Four magnetic switches watch a magnet band on the piston inside an aluminium barrel. They need a holder on the outside in which each can be shifted along the barrel and clamped.

Heights are from the barrel's lower end:
- The barrel is 75 mm across and 485 mm long. Wider parts adjoin both its ends.
- Tapped M4 holes lie in one line at 50 and 453 mm.
- The switches are 22 mm long, 10 mm wide and 7 mm deep, each with its own slot clamp. Their middles stand at 96, 126, 383 and 413 mm.
- The holder must not screen the magnet, and should keep the switches close to the barrel.
- It moves with the leg and carries only switches and thin leads.
- Yearly need: 18.

One slot along the barrel serves all four switches and lets each be set where it trips. Standard aluminium channel already has that shape, so the rail is only sawn and drilled. Aluminium does not screen the magnet, as a steel channel would.

The channel is 14 mm wide and 10 mm high with 2 mm walls. Its slot is 10 mm wide, to suit the switches, and 8 mm deep, so they lie below its edges. Only the 2 mm floor stands between them and the barrel.

The rail is 445 mm long, from 28 to 473 mm, and stays clear of the wider parts at both ends. The screws go through 4.5 mm holes in the floor. They lie outside the outermost switches, so no screw head blocks the adjustment.

CAD program (FreeCAD, mm):

```python
"""Sensor rail. A channel along Z, its back on x = 0 and open toward +X; the barrel's lower end lies at z = 177."""

import FreeCAD as App
import Part
from FreeCAD import Vector

CLEAR = {3: 3.4, 4: 4.5, 5: 5.5, 6: 6.6, 8: 9, 10: 11, 12: 13.5}  # clearance holes
RAIL_WIDTH, RAIL_HEIGHT, RAIL_WALL, RAIL_FROM, RAIL_TO, RAIL_SCREWS = 14, 10, 2, 205, 650, (227, 630)

length = RAIL_TO - RAIL_FROM
inner_width = RAIL_WIDTH - 2 * RAIL_WALL

rail = Part.makeBox(RAIL_HEIGHT, RAIL_WIDTH, length, Vector(0, -RAIL_WIDTH / 2, RAIL_FROM))
rail = rail.cut(Part.makeBox(RAIL_HEIGHT, inner_width, length, Vector(RAIL_WALL, -inner_width / 2, RAIL_FROM)))
for z in RAIL_SCREWS:
    rail = rail.cut(Part.makeCylinder(CLEAR[4] / 2, RAIL_WALL + 2, Vector(-1, 0, z), Vector(1, 0, 0)))

result = rail
Part.show(result)
```
